The long sides of a robot's electronics box need covers that keep out rain and mud. Positions count from the middle of the cover's lower edge.

- The frame behind it is 1,247 mm long and flat, with M5 threads at ±162 and ±590, each at heights 60 and 185. At each end the rails along this side stop 4 mm short of that length, and the corner plates 0.5 mm short, with their corners rounded to 3 mm.
- Two M5 screws for a grab rail pass through at ±112, height 29.5.
- The end covers, 1.5 mm thick, stop 22.5 mm short of this cover's outer face. The seam between them must lie on the end of the box and take sealant.
- The deck's lip hangs 1 mm outside the cover and ends at height 201. The deck's underside is at 217.
- 40 a year, handled by hand in service.

One laser-cut sheet of DC01, 1.52 mm thick, covers the side and turns both corners. Each end is bent back by 22 mm, which leaves a 0.5 mm seam to the end cover for polyurethane sealant. It also puts the box's upright corner in solid sheet instead of in a joint.

Over the frame's 1,247 mm the panel measures 1,250 mm outside. The bends have an inside radius of 3 mm, which clears the shortened rails and the rounded corner plates. The panel is 213 mm high, so it reaches 12 mm up behind the deck's lip and stays 4 mm below the deck; water off the lip falls outside it.

Ten plain 5.5 mm holes take the frame's and the grab rail's screws. With two bends and no welding it suits short runs. The cut edges are broken before powder coating, since hands meet them whenever the panel comes off.

The model, in CadQuery:

```python
"""Side panel."""

import cadquery as cq

GA16 = 1.52
PLATE10 = 9.53
CLEAR = {3: 3.4, 4: 4.5, 5: 5.5, 6: 6.6, 8: 9}  # clearance holes; a hole at the screw's own size is tapped
FRAME_L = 1247
BOX_Z = 590
RAIL = 40
POST_X = (-590, -162, 162, 590)
RAIL_Z = BOX_Z + PLATE10 + RAIL / 2
PANEL_H = 213
PANEL_R = 3
PANEL_RETURN = 22
BOX_X = FRAME_L / 2 + GA16
SCREW_LOW_Z, SCREW_HIGH_Z = 650, 775
GRAB_STRAP_X = 112
BOTH = (-1, 1)


def side_screws():
    return [(x, z - BOX_Z) for x in POST_X for z in (SCREW_LOW_Z, SCREW_HIGH_Z)]


inside = (
    cq.Workplane("XY", origin=(0, GA16, 0))
    .box(FRAME_L, PANEL_RETURN, PANEL_H, centered=(True, False, False))
    .edges("|Z and <Y")
    .fillet(PANEL_R)
)

panel = (
    cq.Workplane("XY")
    .box(2 * BOX_X, PANEL_RETURN, PANEL_H, centered=(True, False, False))
    .edges("|Z and <Y")
    .fillet(PANEL_R + GA16)
    .cut(inside)
)

holes = (
    cq.Workplane("XZ")
    .pushPoints(side_screws() + [(side * GRAB_STRAP_X, RAIL_Z - BOX_Z) for side in BOTH])
    .circle(CLEAR[5] / 2)
    .extrude(-GA16)
)

result = panel.cut(holes)
```
